- Closes one end of a long steel stand, and carries an air cylinder and two sliding rods that open the stator latches.
- Datum: the bed's top for heights, the stand's mid-plane for sideways positions.
- The stand's base plate reaches up to 12 mm. Two walls butt on the inner face, with M8 threads at 57 mm either side, 38 mm high.
- Two 12 mm rods pass through at 56 mm either side, 107 mm high, and slide 10 mm. Each runs in a bush 14 mm outside and 20 mm long.
- The cylinder sits outside on 30 mm spacers, in line with one rod. Its four M5 screws lie on a 32.5 mm square.
- At one end of the stand, the bar that lifts the wire cutters passes on the other rod's side, 67 mm from the mid-plane. It moves between 86 and 120 mm high.
- The cylinder pushes with 480 N, which pulls this part off the walls.
- Oil mist and copper scraps; 200 a year.

The push acts 107 mm up but the walls hold at 38 mm, so the part tries to tip about its lower edge. The screw nearest the cylinder then sees 480 × 95 / 26 = 1,750 N. On an M8 that is about 48 N/mm², so two screws are enough.

I mill it from S235 plate and plate it against rust. A thickness of 20 mm supports the bushes over their whole length and leaves room for 13 mm of M5 thread without breaking through. Both bush holes are reamed through in one set-up, which keeps the rods parallel.

The outline runs from 82 mm on the cylinder's side to 66 mm on the other, and up to 131 mm. That leaves 7.75 mm from the upper cylinder screws' centres to the edge. The plain rod's hole keeps a 3 mm wall, enough for a rod that is only guided there. That wall can't grow outward, as the cutters' lift bar passes 1 mm from it. The M8 heads are sunk 8.5 mm, just below the outer face.

The model, in CadQuery:

```python
"""Stand end."""

import cadquery as cq

BOTH = (-1, 1)
STAND_IN = 298
STAND_OUT = 318
STAND_HALF = 65
STAND_BASE_T = 12
WALL_T = 16
ROD_Y = 56
ROD_Z = 107
PITCH = {3: 0.5, 4: 0.7, 5: 0.8, 6: 1, 8: 1.25, 10: 1.5, 12: 1.75, 16: 2}
CLEAR = {3: 3.4, 4: 4.5, 5: 5.5, 6: 6.6, 8: 9, 10: 11, 12: 13.5}
COUNTERBORE = {3: 6.5, 4: 8, 5: 9.5, 6: 11, 8: 14, 10: 18, 12: 20}


def square(dx, dy):
    return [(i * dx / 2, j * dy / 2) for i in BOTH for j in BOTH]


def tapped(body, points, m, depth):
    """Blind threads, with the core drill two pitches deeper."""
    return (
        body.pushPoints(points)
        .hole(m, depth)
        .pushPoints(points)
        .hole(m - PITCH[m], depth + 2 * PITCH[m])
    )


# Hole positions are (z, y), on the face at x = 0
WALL_Y = STAND_HALF - WALL_T / 2
END_HOLES = [(38, s * WALL_Y) for s in BOTH]
CYLINDER_HOLES = square(32.5, 32.5)


def make_stand_end():
    thick = STAND_OUT - STAND_IN
    part = (
        cq.Workplane("XY")
        .box(thick, 66 + 82, ROD_Z + 24 - STAND_BASE_T, centered=False)
        .translate((0, -82, STAND_BASE_T))
        .copyWorkplane(cq.Workplane("ZY"))
        .pushPoints(END_HOLES)
        .cboreHole(CLEAR[8], COUNTERBORE[8], 8.5)
        .pushPoints([(ROD_Z, s * ROD_Y) for s in BOTH])
        .hole(14)
    )
    return tapped(part, [(v + ROD_Z, u - ROD_Y) for u, v in CYLINDER_HOLES], 5, 13)


result = make_stand_end()
```
